The frame turns on the robot's floor axis and carries the shoulder. Millimetres from that axis and the foot face; x forward, y left.

- Floor reducer, from below: seat z 240, flange Ø280, spigot Ø240×10, 14 M10 on Ø260. Above it: Ø100 bearing at z 310, Ø80 seal, Ø65 tube.
- Two motors: spigot Ø110, four M8 on Ø145. One upright at x −114.75, z 335, with a Ø52.5 pinion; one at y 62 on the shoulder axis.
- Shoulder axis x 150, z 445: reducer seat y −108, spigot Ø182×30, 16 M10 on Ø202. Motor within 0.03 of it; spigots have 0.02 play.
- Stop pin Ø24×48, upward at x 170, z 235.
- Arm buffers land at (−4,−105,359) and (145,−105,225), the second sloping 25°.
- Harness: M6 at y ±48, z 343, and (24,0,462). Hose: M8 at (−18,−160,274).
- Zero setting: the base's pointer stands at radius 148, 135° from x, up to z 196, and needs a mark above it. The arm's mark is at (150,−80,591) at zero, and needs a Ø6 pointer beside it. Calibration: M5 at (126,30,582) and (150,30,582).

Peak torque 3,060 Nm at the shoulder. Oil inside, coolant outside. 1,500 yearly.

Two drives, their oil rooms and the shoulder bracket must be one stiff, tight piece. I sand cast it in ductile iron, with cores for the rooms; 1,500 a year pays for the pattern.

The lower part is a round turntable, Ø302. Its M10 screws sit in the solid ring between the Ø240 spigot and the outside. A neck leads forward to the shoulder barrel, whose wall is about 19 mm. There 16 screws share the peak: 3,060 Nm / 0.101 m / 16 = 1.9 kN each, which their clamping holds by friction.

The barrel's motor and reducer seats are ground in one holding. With 0.02 mm play each, motor and reducer can shift 0.01 mm apiece, so the input stays within 0.02 mm, where 0.03 is allowed.

The upright motor's pinion drops through a Ø58 way. Cast lugs take the stop pin and both arm buffers, the front one tilted 25° to meet its buffer flat.

The part in CadQuery (millimetres):

```python
"""Frame."""

from math import acos, cos, radians, sin, tan
import cadquery as cq

X, Y, Z = cq.Vector(1, 0, 0), cq.Vector(0, 1, 0), cq.Vector(0, 0, 1)


def polar(r, angle):
    return r * cos(radians(angle)), r * sin(radians(angle))


def across(way):
    """The two axes that lie in a face which looks along way."""
    return (Y, Z) if abs(way.x) > 0.9 else (X, Z) if abs(way.y) > 0.9 else (X, Y)


def spots(centre, way, offsets):
    u, v = across(way)
    return [cq.Vector(centre) + u * a + v * b for a, b in offsets]


def ring(d, count, first=0):
    return [polar(d / 2, first + 360 * k / count) for k in range(count)]


def grid(us, vs):
    return [(u, v) for u in us for v in vs]


LEAD_IN = 0.5
JIG_POINT = 118
PITCH = {3: 0.5, 4: 0.7, 5: 0.8, 6: 1.0, 8: 1.25, 10: 1.5, 12: 1.75, 16: 2.0}
TAP_DRILL = {3: 2.5, 4: 3.3, 5: 4.2, 6: 5.0, 8: 6.8, 10: 8.5, 12: 10.2, 16: 14.0}
DRAFT, STOCK = 1.5, 3
HOUSED = 0.01
SQUEEZED = 0.8
MOTOR_CORD = 2.5
RING_RAMP, RING_GROOVE = (0.9, 2.5), 3.4  # a lead-in of 20 degrees for a radial O-ring, and the width of a groove in a face
TAPER_PLUG, PLUG_SEAT = (10, 1, 8), 18  # thread, pitch and length to DIN 906, and the spot face under a plug with a collar
LEAN = tan(radians(DRAFT))
MARK_D, POINTER_D = 3, 6  # an axis is at zero where its mark faces a pointer or a second mark; this sets the turn counter
SHOULDER_X = 150
SHOULDER_Z = 445
LARGE = dict(spigot=110, circle=145, screw=8)
SPIGOT_H = 3
MOTOR_LAND = 10
REDUCER_1 = dict(flange_d=280, body_d=240, spigot_h=10, output_z=68, case_screw=10, case_holes=ring(260, 14, 90))
REDUCER_2 = dict(flange_d=221, body_d=182, spigot_h=30, output_z=45, case_screw=10, case_holes=ring(202, 16, 11.25))
PILOT = 3  # how deep an output sits in its link
CENTRE_GEAR, PINION_1 = dict(m=1.5, z=120), dict(m=1.5, z=33)


def centres(a, b):
    return a["m"] * (a["z"] + b["z"]) / 2


BASE_TOP = 175
STOP_PIN_R, STOP_PIN_D, STOP_PIN_SEAT, STOP_PIN_DEPTH = 170, 24, 235, 48
MARK_1 = 135
LARGE_GLAND_SCREWS = grid((-48, 48), (0,))
FRAME_SEAT = BASE_TOP - PILOT + REDUCER_1["output_z"]
SKIRT_Z, FRAME_CEILING, FRAME_TOP = 200, 310, 335
MOTOR_1_X = -centres(CENTRE_GEAR, PINION_1)
TURNTABLE = [(0, SKIRT_Z), (151, SKIRT_Z, 4), (151, 305, 25), (114, 338, 10), (0, 338)]
GEAR_ROOM_1 = [(0, 190), (143, 190), (143, 237), (115, 237), (115, 270, 4), (138, 270, 8), (138, 294, 8), (122, 308, 6), (30, 308), (30, 350), (0, 350)]
SEAT_2, MOTOR_2_Y = -108, 62
BARREL_2 = [(0, -111), (111, -111), (112.5, -58, 4), (122, -56, 4), (123.5, 0), (122, 48, 14), (0, 50)]
FRAME_NECK = [(285, 30, 140, -62, 62), (330, 40, 172, -72, 62), (375, 42, 222, -60, 48), (430, 44, 258, -48, 40)]  # z, x, x, y, y
REAR_STOP, FRONT_STOP = cq.Vector(-4, -100, 359), cq.Vector(127, -110, 229)
FRONT_STOP_PAD = (34, 64, 5)  # the arm's buffer meets it just past the end of the shoulder's travel, while the arm's own lug, which carries the buffer, is still clear of the turntable
FRAME_PAD = cq.Vector(-42, -160, 262)
CALIBRATION_Z, POINTER_2 = 137, cq.Vector(0, -50, 128)  # from axis 2
FRAME_GLAND_Z, HARNESS_PAD = 343, cq.Vector(24, 0, 462)


def facing(at, way):
    u = across(way)[0]
    return cq.Plane(at, u - way * u.dot(way), way)


def rounded(sheet, corners):
    """A closed outline on a workplane through corners (x, y) or (x, y, radius)."""
    points = [cq.Vector(*c[:2]) for c in corners]
    for k, (corner, p) in enumerate(zip(corners, points)):
        start = p
        if len(corner) == 3:
            a, b = (points[k - 1] - p).normalized(), (points[(k + 1) % len(points)] - p).normalized()
            half, r = acos(a.dot(b)) / 2, corner[2]
            start = p + a * (r / tan(half))
        sheet = sheet.lineTo(start.x, start.y) if k else sheet.moveTo(start.x, start.y)
        if len(corner) == 3:
            sheet = sheet.threePointArc(p + (a + b).normalized() * (r / sin(half) - r), p + b * (r / tan(half)))
    return sheet.close()


def figure(sheet, size, grow=0):
    """An outline from a diameter or from (width, height, corner radius)."""
    if isinstance(size, tuple):
        w, h, r = size[0] / 2 + grow, size[1] / 2 + grow, size[2] + grow
        return rounded(sheet, [(-w, -h, r), (w, -h, r), (w, h, r), (-w, h, r)])
    return sheet.circle(size / 2 + grow)


def prism(size, at, way, length):
    return figure(cq.Workplane(facing(at, way)), size).extrude(length)


def boss(size, at, way, length, edge=0, back=0):
    """A drafted extrusion with a rounded end; with back, it also runs that far the other way."""
    levels = [-back] * bool(back) + [0, length]
    wires = [figure(cq.Workplane(facing(cq.Vector(at) + way * h, way)), size, -0.01 - abs(h) * LEAN).val() for h in levels]
    solid = cq.Workplane(obj=cq.Solid.makeLoft(wires, True))
    if edge:
        rims = cq.selectors.DirectionMinMaxSelector(way)
        if back:
            rims = rims + cq.selectors.DirectionMinMaxSelector(way, False)
        solid = solid.edges(rims).fillet(edge)
    return solid


def spun(profile, at=(0, 0, 0), way=Z):
    """A revolve of corners (radius, height) about the line through at."""
    plane = facing(at, way)
    sheet = cq.Workplane(cq.Plane(at, plane.xDir, plane.xDir.cross(way)))
    return rounded(sheet, profile).revolve(360, (0, 0, 0), (0, 1, 0))


def flow(rows, section, count):
    """A smooth loft through rows of sizes; sections stand at even steps, on curves that never overshoot the rows."""
    rates = [[(v - u) / (b[0] - a[0]) for u, v in zip(a, b)] for a, b in zip(rows, rows[1:])]
    slopes = [rates[0], *([2 * p * q / (p + q) if p * q > 0 else 0 for p, q in zip(a, b)] for a, b in zip(rates, rates[1:])), rates[-1]]
    wires = []
    for i in range(count):
        s = rows[0][0] + (rows[-1][0] - rows[0][0]) * i / (count - 1)
        k = max(j for j in range(len(rows) - 1) if rows[j][0] <= s)
        h = rows[k + 1][0] - rows[k][0]
        t = (s - rows[k][0]) / h
        wires.append(section(*[(1 + 2 * t) * (1 - t) ** 2 * a + t * (1 - t) ** 2 * h * p + t * t * (3 - 2 * t) * b + t * t * (t - 1) * h * q
                               for a, b, p, q in zip(rows[k], rows[k + 1], slopes[k], slopes[k + 1])]))
    return cq.Solid.makeLoft(wires)


def blend(body, lug, r):
    """Join a lug to the body, with a fillet along the edges where they meet."""
    old = cq.Compound.makeCompound(body.edges().vals() + lug.edges().vals())

    def is_new(edge):
        return any(cq.Vertex.makeVertex(*edge.positionAt(t).toTuple()).distance(old) > 1e-3 for t in (0.3, 0.6))

    return body.union(lug).edges().filter(is_new).fillet(r)


def drill_depth(d, depth, kind, point, fine):
    """How deep the drill's full diameter goes."""
    return depth + {"tapped": 2.5 * (fine or PITCH.get(d, 0)), "reamed": 0 if point == JIG_POINT else 1, "drilled": 0}[kind]


def drill_size(d, kind, fine):
    return {"tapped": d - fine if fine else TAP_DRILL.get(d), "reamed": d - (0.2 if d <= 13 else 0.5), "drilled": d}[kind]


def holes(at, way, d, depth, kind="drilled", point=140, fine=0):
    """Cutters for holes; fine: a pitch other than the coarse one."""
    r, deep = drill_size(d, kind, fine) / 2, drill_depth(d, depth, kind, point, fine)
    profile = list(dict.fromkeys([(0, 1), (d / 2, 1), (d / 2, -depth), (r, -depth), (r, -deep), (0, -deep - r / tan(radians(point / 2)))]))
    return [spun(profile, p, way) for p in at]


def groove(at, way, inside, width, depth):
    r = inside / 2
    return spun([(r, 1), (r + width, 1), (r + width, -depth), (r, -depth)], at, way)


def pocket(at, way, size, depth=0, over=4):
    return prism(size, cq.Vector(at) - way * depth, way, depth + over)


def seat(at, way, d, depth, over=1, lead=(LEAD_IN, LEAD_IN)):
    """A round pocket for a fit, with a lead-in."""
    r, (wide, deep) = d / 2, lead
    return spun([(0, over), (r + wide, over), (r + wide, 0), (r, -deep), (r, -depth), (0, -depth)], at, way)


def zero_mark(at, way):
    return holes([at], way, MARK_D, 0.5, point=JIG_POINT)


def taper_ports(points, way):
    """The thread ends 3 mm under the plug, in the wall."""
    d, pitch, length = TAPER_PLUG
    return holes(points, way, d, length + 3, "tapped", JIG_POINT, pitch)


def motor_holes(motor):
    return ring(motor["circle"], 4, 45)


def motor_seat(motor, at, way, thread, through=0):
    """through: the length of a seat that is in line with a reducer's."""
    squeezed = SQUEEZED * MOTOR_CORD
    return [seat(at, way, motor["spigot"], through + 1 if through else SPIGOT_H + squeezed),
            groove(at, way, motor["spigot"] + 2 * MOTOR_CORD, RING_GROOVE, squeezed),
            *holes(spots(at, way, motor_holes(motor)), way, motor["screw"], thread, "tapped")]


def reducer_seat(reducer, at, way, thread):
    return [seat(at, way, reducer["body_d"], reducer["spigot_h"] + 1, lead=RING_RAMP),
            *holes(spots(at, way, reducer["case_holes"]), way, reducer["case_screw"], thread, "tapped")]


SHOULDER = cq.Vector(SHOULDER_X, 0, SHOULDER_Z)


def neck_section(z, x0, x1, y0, y1, r=24):
    return rounded(cq.Workplane("XY", origin=(0, 0, z)),
                   [(x1, 0), (x1 - 2 * LEAN * y1, y1, r), (x0 + 2 * LEAN * y1, y1, r),
                    (x0, 0), (x0 - 2 * LEAN * y0, y0, r), (x1 + 2 * LEAN * y0, y0, r)]).val()


def frame_skin():
    skin = (
        spun(TURNTABLE).rotate((0, 0, 0), (0, 0, 1), 170)
        .union(spun(BARREL_2, SHOULDER, Y))
        .union(flow(FRAME_NECK, neck_section, 6))
        .union(boss((140, 62, 10), (MOTOR_1_X, 0, FRAME_TOP - 27), Y, 70, 6, back=70))  # pad of motor 1
    )
    skin = blend(skin, boss((142, 142, 20), SHOULDER + Y * 30, Y, MOTOR_2_Y + STOCK - 30), 3)  # pad of motor 2
    skin = blend(skin, boss((66, 76, 8), (STOP_PIN_R - 9, 0, STOP_PIN_SEAT + 35), Y, 26, 5, back=26), 3)  # lug of the stop pin
    skin = blend(skin, boss((46, 34, 6), SHOULDER + cq.Vector(-12, 0, CALIBRATION_Z - 15), Y, 50, 4, back=22), 3)  # calibration lug
    skin = blend(skin, boss((52, 50, 6), REAR_STOP + cq.Vector(0, 26, -25), -Y, 52, 4), 5)
    front = boss(FRONT_STOP_PAD, (FRONT_STOP.x, -10, FRONT_STOP.z + 12), -Y, 118, 3)
    skin = blend(skin, front.rotate(FRONT_STOP, FRONT_STOP + Y, -25), 3)
    skin = blend(skin, boss((90, 50, 22), (FRAME_PAD.x, -100, FRAME_PAD.z + 8), -Y, -FRAME_PAD.y - 98, 6), 5)
    skin = (
        skin
        .union(boss((42, 24, 5), SHOULDER + cq.Vector(-12, -15, 114), -Y, 39, 2))  # step of the calibration lug
        .union(boss((18, 24, 6), SHOULDER + Z * (POINTER_2.z - 5), -Y, -POINTER_2.y, 2))  # boss of the pointer
        .union(boss((26, 56, 4), HARNESS_PAD + X * 13, Y, 14, 2, back=14))
    )
    for u, _ in LARGE_GLAND_SCREWS:
        skin = skin.union(boss(20, (0, u, FRAME_GLAND_Z - 8), Z, 8))
    return skin


def frame_room():
    bore, land = LARGE["spigot"] / 2, MOTOR_2_Y - MOTOR_LAND
    barrel = [(0, -125), (87, -125), (87, -70), (104, -50, 8), (104, 32, 10), (bore + 4, 34, 4), (bore + 4, land, 2), (bore - STOCK, land), (bore - STOCK, 80), (0, 80)]
    neck = [(62, 326, 8), (150, 326, 12), (205, 385, 8), (62, 400, 8)]
    return (
        spun(GEAR_ROOM_1)
        .union(spun(barrel, SHOULDER, Y))
        .union(rounded(cq.Workplane("XZ", origin=(0, -42, 0)), neck).extrude(-68))
    )


FRAME_PLUGS = [FRAME_PAD + cq.Vector(-20, 0, 18), SHOULDER + cq.Vector(0, 47, 86), SHOULDER + cq.Vector(0, 47, -86)]
FRAME_CLIP = FRAME_PAD + cq.Vector(24, 0, 12)
FRAME_CUTS = [
    pocket((0, 0, FRAME_SEAT), -Z, REDUCER_1["flange_d"] + 3),  # reducer face
    *reducer_seat(REDUCER_1, (0, 0, FRAME_SEAT), -Z, 18),
    pocket((0, 0, FRAME_CEILING), -Z, 190),  # ceiling
    seat((0, 0, FRAME_CEILING), -Z, 100 - HOUSED, 10),  # bearing seat
    pocket((0, 0, FRAME_CEILING + 10), -Z, 92, 2, 1),  # relief
    pocket((STOP_PIN_R, 0, STOP_PIN_SEAT), -Z, STOP_PIN_D + 6),  # stop pin face
    *holes([(STOP_PIN_R, 0, STOP_PIN_SEAT)], -Z, STOP_PIN_D, STOP_PIN_DEPTH, "reamed"),  # stop pin
    prism((50, 80, 1), SHOULDER + cq.Vector(-12, 14, CALIBRATION_Z), Z, 5),  # calibration face
    pocket((MOTOR_1_X + 8, 0, FRAME_TOP), Z, (166, 144, 10), 0, 6),  # motor face
    *motor_seat(LARGE, (MOTOR_1_X, 0, FRAME_TOP), Z, 15),
    pocket((MOTOR_1_X, 0, FRAME_TOP - SPIGOT_H), Z, 58, 56, 1),  # pinion way
    seat((0, 0, FRAME_CEILING + 12), -Z, 80, 9),  # seal seat
    pocket((0, 0, FRAME_CEILING + 21), -Z, 69, 9, 1),  # tube way
    pocket(SHOULDER + Y * SEAT_2, -Y, 226),  # reducer face
    *reducer_seat(REDUCER_2, SHOULDER + Y * SEAT_2, -Y, 21),
    prism((100, 60, 1), FRAME_PAD + Z * 8, -Y, 5),  # side pad
    *holes([FRAME_CLIP], -Y, 8, 14, "tapped"),  # clip screw
    *holes([FRAME_PLUGS[0]], -Y, 10, 12, "tapped"),  # oil plug
    *holes([FRAME_PLUGS[0]], -Y, TAP_DRILL[10], 41),  # oil way
    prism((146, 146, 1), SHOULDER + Y * MOTOR_2_Y, Y, 5),  # motor face
    *motor_seat(LARGE, SHOULDER + Y * MOTOR_2_Y, Y, 15, MOTOR_LAND),
    *[pocket(p, Y, PLUG_SEAT, 0, 12) for p in FRAME_PLUGS[1:]],  # plug seats
    *holes(FRAME_PLUGS[1:], Y, 10, 18, "tapped"),  # oil plugs
]
FRAME_FILLERS = spots((0, 0, TURNTABLE[-1][1]), Z, grid((-46,), (-83, 83)) + [(36, 88)])
FRAME_JIG_HOLES = [
    *holes(FRAME_FILLERS, Z, 8, 34),  # filler holes
    *taper_ports(FRAME_FILLERS, Z),
    *holes([(0, u, FRAME_GLAND_Z) for u, _ in LARGE_GLAND_SCREWS], Z, 6, 12, "tapped"),  # gland screws
    *holes([HARNESS_PAD], -X, 6, 12, "tapped"),  # holder screw
    *holes(spots(SHOULDER + cq.Vector(-12, 30, CALIBRATION_Z), Z, grid((-12, 12), (0,))), Z, 5, 10, "tapped"),  # calibration holes
    *holes([SHOULDER + POINTER_2], -Y, POINTER_D, 22, "reamed", JIG_POINT),  # pointer
    *zero_mark((*polar(TURNTABLE[1][0], MARK_1), SKIRT_Z + 7), cq.Vector(*polar(1, MARK_1))),
]
blank = frame_skin().cut(frame_room())

cuts = cq.Workplane("XY")
for solid in [*FRAME_CUTS, *FRAME_JIG_HOLES]:
    cuts.add(solid)

result = blank.cut(cuts)
```
